Four of these grip the pull stud of a milling tool. Each carries a quarter of 7.5 kN.

Datum: the rear face of the drawbar's head, plus forwards. The head is 18 mm across and 6 mm long, with a 13 mm nose to +11.6 and a 12 mm neck to −11.5. With a tool clamped, the stud's end is at +16.6. Its head is 15 mm, its neck 10 mm, and the 45° gripping face starts at +23.6. The shaft's 28 mm bore then reaches forward to +25, followed by a 45° ramp to 35 mm. For release, the drawbar moves 5.5 mm forward out of that bore, and the claws must open past 15 mm. A garter spring, coil 2.4 mm, draws their tails in. A 2 mm pin stands in each gap at +3. A fixed seat comes as near as −11.7. 2,400 a year.

Spring fingers would bend at every change, so each claw is solid and rocks on the drawbar's head. The tail's 14.2 mm bore lies loosely round the 12 mm neck. When the garter spring draws it in, the claw tilts 6.3° and the hooks open from 11 to 16 mm.

Closed, the outside is 27.96 mm and fits the shaft's bore on a short land behind a 4 mm lead-in chamfer. Behind the land the waist is 23.2 mm. At full diameter, the tilted claw would hit the edge of that bore.

The four hooks touch the stud on about 62 mm², seen along the axis, which makes 120 MPa. The gaps are 2.5 mm, for the pins.

All four come from one turned sleeve of 20MnCr5, sawn apart, case-hardened and ground as a set, so they share the load. The hard skin stands the sliding, and the core stays tough.

CAD program (CadQuery, mm):

```python
"""Gripper claw. A quarter of a sleeve, hooked behind the drawbar's head. The shaft's narrow bore shuts it behind the head of the pull stud;
the garter spring draws its tail in, and so opens it.

Z runs rearward from the spindle's nose face: the brief's datum, the rear face of the drawbar's head, is at Z = 118, and its plus is -Z.
The claw is drawn with no tool, OVERTRAVEL behind its clamped place; STUD_FACE_Z is that of a clamped tool."""

import math
import cadquery as cq

LEAD = 1  # lead-in chamfer
SLIP = 0.04  # play of spigots and sliding fits
QUENCH_R = 0.5  # inside corners of hardened pieces
STUD_HEAD_D = 15
STUD_FACE_Z = 93.4
TIP_Z = 432
OVERTRAVEL = 1
BAR_D = 18
BAR_NECK_Z = 118
CLOSING_D = 28
CLAW_Z, LAND_END_Z, POCKET_END_Z, CLAW_END_Z = 87, 95, 109, 129
HOOK_D, POCKET_D, CLAW_WAIST_D, CLAW_TAIL_BORE, CLAW_LEAD, CLAW_GAP = 11, 16, 23.2, 14.2, 4, 2.5
HOOK_Z = STUD_FACE_Z + OVERTRAVEL - (STUD_HEAD_D - HOOK_D) / 2
GARTER_D, GARTER_START_Z, GARTER_END_Z = 21, 123.8, 127


def chamfered(points):
    """A closed contour with its chamfers cut."""
    result = []
    for k, (d, z, *edge) in enumerate(points):
        for d1, z1, *_ in (points[k - 1], points[(k + 1) % len(points)]) if edge else ():
            share = edge[0] / math.hypot((d1 - d) / 2, z1 - z)
            result.append((d + (d1 - d) * share, z + (z1 - z) * share))
        if not edge:
            result.append((d, z))
    return result


CLAW_D, CLAW_SEAT_D, CLAW_COVE = CLOSING_D - SLIP, BAR_D + SLIP, 0.4
CLAW_OUT = [
    (CLAW_D, CLAW_Z, CLAW_LEAD), (CLAW_D, LAND_END_Z), (CLAW_WAIST_D, LAND_END_Z + (CLAW_D - CLAW_WAIST_D) / 2),
    (CLAW_D, BAR_NECK_Z), (CLAW_D, GARTER_START_Z), (GARTER_D, GARTER_START_Z), (GARTER_D, GARTER_END_Z),
    (CLAW_D, GARTER_END_Z), (CLAW_D, CLAW_END_Z, 0.3)]
CLAW_IN = [
    (POCKET_D, CLAW_Z), (HOOK_D, HOOK_Z - 1.5), (HOOK_D, HOOK_Z), (POCKET_D, HOOK_Z + (POCKET_D - HOOK_D) / 2), (POCKET_D, POCKET_END_Z),
    (CLAW_SEAT_D, POCKET_END_Z, CLAW_COVE), (CLAW_SEAT_D, BAR_NECK_Z, CLAW_COVE),
    (CLAW_TAIL_BORE, BAR_NECK_Z), (CLAW_TAIL_BORE, CLAW_END_Z, LEAD)]

quarter = cq.Workplane("XY", origin=(CLAW_GAP / 2, CLAW_GAP / 2, 0)).box(CLAW_D, CLAW_D, TIP_Z, centered=False)

claw = (
    cq.Workplane("XZ")
    .polyline([(d / 2, z) for d, z in chamfered(CLAW_IN[::-1] + CLAW_OUT)])
    .close()
    .revolve(360, (0, 0, 0), (0, 1, 0))
    .edges("%CIRCLE")
    .filter(lambda e: abs(2 * e.radius() - GARTER_D) < 0.01)
    .fillet(QUENCH_R)
    .intersect(quarter)
)

result = claw
```
